- Landing foot at the lower end of a toy quadcopter's tubular motor pod. It cushions the landing and lifts the pod's rim at least 7 mm off the carpet.
- Heights from the pod's rim, upward positive. The rim is flat from radius 4.3 to 4.8 mm.
- Pod bore: radius 4.2, with a groove 0.2 deep from 0.5 to 1.4 mm up.
- Ribs inside the bore start 1.8 mm up. The motor's end is 3.9 mm up and can settle to 3.6; no landing load may reach it.
- Two motor leads, 0.7 mm thick each, turn under the motor, where they dip to 1.2 mm up, and leave side by side through a slot in one side of the pod. The slot is 1.8 mm wide and starts at the rim, which it cuts through.
- Hard landing: 5 N straight up on each foot.
- Goes in by hand without glue. 800,000 a year.

A soft foot can be both the cushion and its own fastener, so this is a single TPE injection moulding. It hangs 8.6 mm below the rim.

A flange of radius 4.8 mm bears on the rim. The shared ring from 4.3 to 4.8 mm, less the leads' slot, has 13.4 mm², so 5 N presses with only 0.37 MPa. Above it a plug enters the bore, with a barb of radius 4.5 mm that is squeezed by 0.1 mm in the groove. The plug ends 1.7 mm up, just under the pod's ribs and 1.9 mm below a settled motor, so the landing bypasses the can.

The leg tapers from about 3.6 to 2.2 mm radius and is hollow, with walls near 0.8 mm and a 1 mm sole. That saves weight and lets it give. The hollow is open at the top, so a core pin forms it, and the soft barb strips out of the mould. A 1.8 mm notch in the plug's top passes the leads.

CAD program (CadQuery, mm):

```python
"""Foot. Its flange bears on the pod's rim and its barb lies in the pod's groove. It stays clear of the motor, and its notch passes the leads.

z = 0 is the underside of the sole; the pod's rim is at POD_Z."""

import cadquery as cq

DRAFT = 1
WALL = 0.7  # the leg's wall comes out near 0.8
CHANNEL_W = 1.5
POD_Z = 8.6
POD_BORE_R = 4.2
GROOVE = 0.2
GROOVE_Z = POD_Z + 0.5
FOOT_TOP_R, FOOT_R, FLANGE_R, FLANGE_T = 3.7, 2.2, 4.8, 0.7
FOOT_GRIP, FOOT_PLUG_Z, FOOT_NOTCH_Z = 0.1, 10.3, 9.6

neck, barb, bore = POD_BORE_R, POD_BORE_R + GROOVE + FOOT_GRIP, FOOT_TOP_R - WALL - 0.1
under = POD_Z - FLANGE_T

foot = (
    cq.Workplane("XZ")
    .polyline([(0, 0), (FOOT_R, 0), (FOOT_TOP_R - 0.15, under - 0.7), (FLANGE_R - 0.05, under), (FLANGE_R, POD_Z), (neck, POD_Z), (neck, GROOVE_Z),
               (barb, GROOVE_Z + GROOVE + FOOT_GRIP), (barb, FOOT_NOTCH_Z - 0.05), (neck - 0.2, FOOT_PLUG_Z), (bore + 0.35, FOOT_PLUG_Z),
               (bore, under), (FOOT_R - WALL + 0.1, 1), (0, 1)])
    .close()
    .revolve(360, (0, 0, 0), (0, 1, 0))
    .faces("<Z").edges().fillet(0.9)
)
notch = (
    cq.Workplane("XY", origin=(FLANGE_R / 2, 0, FOOT_NOTCH_Z))
    .rect(FLANGE_R, CHANNEL_W + 0.3)
    .extrude(FOOT_PLUG_Z - FOOT_NOTCH_Z, taper=-DRAFT)
)

result = foot.cut(notch)
```
